- Carries the moving electrodes of a variable vacuum capacitor and separates vacuum from air.
- Datum: the plane where the bellows and the rod end. "Up" is the air side.
- Up: a bellows cuff of 25.05 mm outside diameter and a 7.97 mm rod, both coaxial, brazed on.
- Down: three nested cups with 4.00 mm centre holes and floors 1.2 mm thick together. The first floor seats 1.5 mm below the datum.
- At the end of travel a fixed sleeve stops the plate 3.0 mm above the datum. Its end face is a ring from 8.6 to 9.8 mm diameter, and it presses with up to 450 N.
- Parts at 7.5 kV peak stand 2.2 mm below the cup seat.
- 18 A RMS passes from cups to bellows; air pushes with 34 N.
- 3,000 a year.

This piece is a vacuum wall, a conductor and a buffer at once. Oxygen-free copper carries the 18 A and brazes to everything around it. It is turned from bar.

The wall is a disc 26 mm across and 1.5 mm thick, and nothing pierces it. The rod sits in a blind 8 mm hole in a hub 11 mm across and 3 mm high, so a poor braze there can't leak. The hub's top is also the stop face: 450 N on the sleeve's 17 mm² is 26 MPa.

The bellows cuff drops into a socket of 25.1 mm, 0.5 mm deep, which centres it and holds the braze. Below, a 3.95 mm spigot 1.6 mm long passes through all three cup floors and leaves 0.4 mm for its chamfer. The disc's lower edge is rounded to 1 mm because it faces the other terminal.

The part in CadQuery (millimetres):

```python
"""Moving plate. z = 0 is the cup seat, 1.5 mm below the brief's datum; +Z is up, to the air side."""

import cadquery as cq

BRAZE_PLAY = 0.05  # on the diameter of the cuff's socket and the spigot
EDGE = 0.3
FIELD_R = 1  # on edges that face the other terminal
MOVING_HOLE = 4
PLATE_D, PLATE_T, HUB_D, HUB_H, PLATE_SPIGOT_H = 26, 1.5, 11, 3, 1.6
BELLOWS_D = 25
BELLOWS_COPPER = 0.025  # plated on each face, the cuffs too
SOCKET_D = BELLOWS_D + 2 * BELLOWS_COPPER + BRAZE_PLAY
SOCKET_H = 0.5
ROD_D = 8

spigot_d = MOVING_HOLE - BRAZE_PLAY

plate = (
    cq.Workplane("XY")
    .circle(PLATE_D / 2)
    .extrude(PLATE_T + SOCKET_H)
    .faces("<Z").edges().fillet(FIELD_R)
    .faces(">Z").workplane()
    .hole(SOCKET_D, SOCKET_H)
)
hub = (
    cq.Workplane("XY", origin=(0, 0, PLATE_T))
    .circle(HUB_D / 2)
    .extrude(HUB_H)
    .faces(">Z").edges().chamfer(EDGE)
    .faces(">Z").workplane()
    .hole(ROD_D)
)
spigot = (
    cq.Workplane("XY")
    .circle(spigot_d / 2)
    .extrude(-PLATE_SPIGOT_H)
    .faces("<Z").edges().chamfer(EDGE)
)

result = plate.union(hub).union(spigot)
```
